Please design the spring that pushes a microplate sideways against a fixed stop, so that its wells always lie in the same place. It should push with 1 to 6 N, and the plate must still drop in by hand.

Datum: the side face of a rail, with the deck as zero height. The rail is 9 mm high, and the bay is 86 mm long. The plate's edge stands 2.5 to 3.0 mm from that face. Many plates have a flange 2.4 mm high at the foot, with the wall above it set back by up to 1.5 mm; push on the wall. The rail has one tapped M2 hole, 26.5 mm from the bay's middle and 4.5 mm up. Its screw has a head 0.6 mm high.

Each machine has six, so 1,800 a year.

The spring must reach past a flange and still fit in a gap of under 3 mm, so I use a thin bow that flattens. It is phosphor bronze, 0.3 mm thick and 8 mm wide, etched from sheet, tumbled to round its edges, and then bent. Two straight legs rise to a short flat crown, with a flat tab 6 mm long at each end. One tab has the screw hole. The other is left free to slide, because the bow lengthens as it flattens.

The crown stands 5.9 mm off the rail. A plate 2.7 mm away presses it in by 3.2 mm, and a wall set back 1.5 mm still by 1.7 mm. A notch 36 mm long takes 3 mm off the lower edge, so the bow starts 3.5 mm above the deck and passes over the flange.

The remaining 5 mm of width gives about 2 N if both ends can tilt, and 5 N if the screwed end is rigid. Bending stress is then 300 to 480 MPa, so the sheet must be of hard temper. The screw's head ends 0.5 mm from the bend, so a tight screw makes that end nearly rigid. Even a wall 4.5 mm from the rail then gets 1.9 N; with a loose screw it could get less than 1 N.

A plain upper edge would stand 3.2 mm in the way of a plate 2.7 mm from the rail, and a plate lowered level would land on it. So a tongue 2.5 mm wide rises from the crown and leans back at 35 degrees. Its top is 15.5 mm above the deck and 1.8 mm from the rail's face, which is behind the edge of any plate. Hold the plate against the fixed stop, lower it level and press it past the tongue, which moves back over the top of the rail. At a push of 5 N, with friction of 0.25 and the tongue twisted to 45 degrees, that takes about 10 N: 8.3 N on the tongue, and 1.3 N of friction at the fixed stop. The deck, 0.5 mm below the free tab, bears part of the tongue's share.

The tongue shapes the rest of the bow too. It pushes in only the crown, and on a round bow of 45 mm radius the shoulder next to the screw would then stand 0.4 mm proud and catch the plate. Straight legs keep that to about 0.1 mm, which the rounded edges take up. The tongue also stiffens the crown: with tabs 8 mm long the push could reach 6.6 N, so they are 6 mm long and leave 48 mm between the bends.

A plate with a flange comes out with the stop's end first, because the bow lies over the flange. The machine's instructions must show this.

The model, in build123d:

```python
"""Plate spring. A bow that presses a plate against the fixed stop; one tab is screwed, the other slides, and a tongue leads the plate in.

The origin is on the rail's side face at the bay's middle, 4.5 mm above the deck; z is up, and the bow stands off the rail toward -Y."""

import math
from build123d import *

UP = (0, 0, 1)
FRONT = (1, 0, 0)
RIGHT = (0, 1, 0)
CUT = Mode.SUBTRACT


def about(middle, size):
    return (middle - size / 2, middle + size / 2)


CLEARANCE = {2: 2.4, 3: 3.4, 4: 4.5, 5: 5.5, 6: 6.6}
SHEET = 1.2
BEND_R = 1.2
LEAF_L, LEAF_W, LEAF_T, LEAF_TAB, LEAF_ANGLE, LEAF_R, LEAF_BEND_R, LEAF_NOTCH = 60, 8, 0.3, 6, 14.5, 5, 1, (36, 3)
LEAF_CROWN = 4.6  # between the crown's two corners, before they are rounded
TONGUE_W, TONGUE_FOOT, TONGUE_LEAN, TONGUE_R, TONGUE_BEND, TONGUE_TOP = 2.5, 3.2, 35, 2, 5.1, 11  # the last two are heights
TONGUE_ROUNDS = (0.3, 1)  # at its root, and at its tip
LEAF_HOLE = 26.5


def outline(*corners):
    """A sketch from corners (u, v), or (u, v, radius) where they are round."""
    with BuildSketch() as sketch:
        Polygon(*[corner[:2] for corner in corners], align=None)
        for u, v, radius in [corner for corner in corners if len(corner) == 3]:
            fillet(sketch.vertices().sort_by_distance((u, v, 0))[0], radius)
    return sketch.sketch


def folded(*corners, t=SHEET, r=BEND_R):
    """The section of a bent sheet from the corners of its middle line; a third number is that bend's inside radius."""
    points = [Vector(*corner[:2]) for corner in corners]
    ways = [(b - a).normalized() for a, b in zip(points, points[1:])]
    flanks = {1: [], -1: []}
    for corner, point, before, after in zip(corners, points, ways[:1] + ways, ways + ways[-1:]):
        mitre = Vector(-before.Y - after.Y, before.X + after.X) * (t / 2 / (1 + before.dot(after)))
        turn, inside = before.cross(after).Z, corner[2] if len(corner) == 3 else r
        for side, flank in flanks.items():
            radius = [inside if side * turn > 0 else inside + t] if turn else []
            flank.append((point.X + side * mitre.X, point.Y + side * mitre.Y, *radius))
    return outline(*flanks[1], *flanks[-1][::-1])


def prism(axis, span, sketch, mode=Mode.ADD):
    """A sketch extruded between two values along an axis; it is drawn in (y, z), (x, z) or (x, y)."""
    plane, way = {"X": (Plane.YZ.offset(min(span)), FRONT), "Y": (Plane.XZ.offset(-min(span)), RIGHT), "Z": (Plane.XY.offset(min(span)), UP)}[axis]
    extrude(plane * sketch, amount=abs(span[1] - span[0]), dir=way, mode=mode)


foot, crown = LEAF_L / 2 - LEAF_TAB, LEAF_CROWN / 2
apex = (foot - crown) * math.tan(math.radians(LEAF_ANGLE))
lean, face = math.radians(TONGUE_LEAN), -LEAF_T - apex  # face: the crown's outer side
tip = face + (TONGUE_TOP - TONGUE_BEND) * math.tan(lean)
half, (root_r, tip_r) = TONGUE_W / 2, TONGUE_ROUNDS

with BuildPart() as tongue:  # its side view, cut to its front view
    prism("X", about(0, TONGUE_FOOT), outline((face, 0), (face, TONGUE_BEND, TONGUE_R + LEAF_T), (tip, TONGUE_TOP), (tip + LEAF_T / math.cos(lean), TONGUE_TOP),
                                              (face + LEAF_T, TONGUE_BEND - LEAF_T * math.tan(lean / 2), TONGUE_R), (face + LEAF_T, 0)))
    prism("Y", (face - 1, 0), outline((-crown, 0), (crown, 0), (crown, LEAF_W / 2), (half, LEAF_W / 2, root_r), (half, TONGUE_TOP, tip_r),
                                      (-half, TONGUE_TOP, tip_r), (-half, LEAF_W / 2, root_r), (-crown, LEAF_W / 2)), Mode.INTERSECT)

with BuildPart() as leaf:
    prism("Z", about(0, LEAF_W), folded((-LEAF_L / 2, -LEAF_T / 2), (-foot, -LEAF_T / 2), (-crown, -LEAF_T / 2 - apex, LEAF_R), (crown, -LEAF_T / 2 - apex, LEAF_R),
                                        (foot, -LEAF_T / 2), (LEAF_L / 2, -LEAF_T / 2), t=LEAF_T, r=LEAF_BEND_R))
    add(tongue.part)
    with BuildSketch(Plane.XZ):
        with Locations((0, -LEAF_W / 2)):
            Rectangle(LEAF_NOTCH[0], 2 * LEAF_NOTCH[1])
        with Locations((LEAF_HOLE, 0)):
            Circle(CLEARANCE[2] / 2)
    extrude(amount=2 * apex, mode=CUT)

result = leaf.part
```
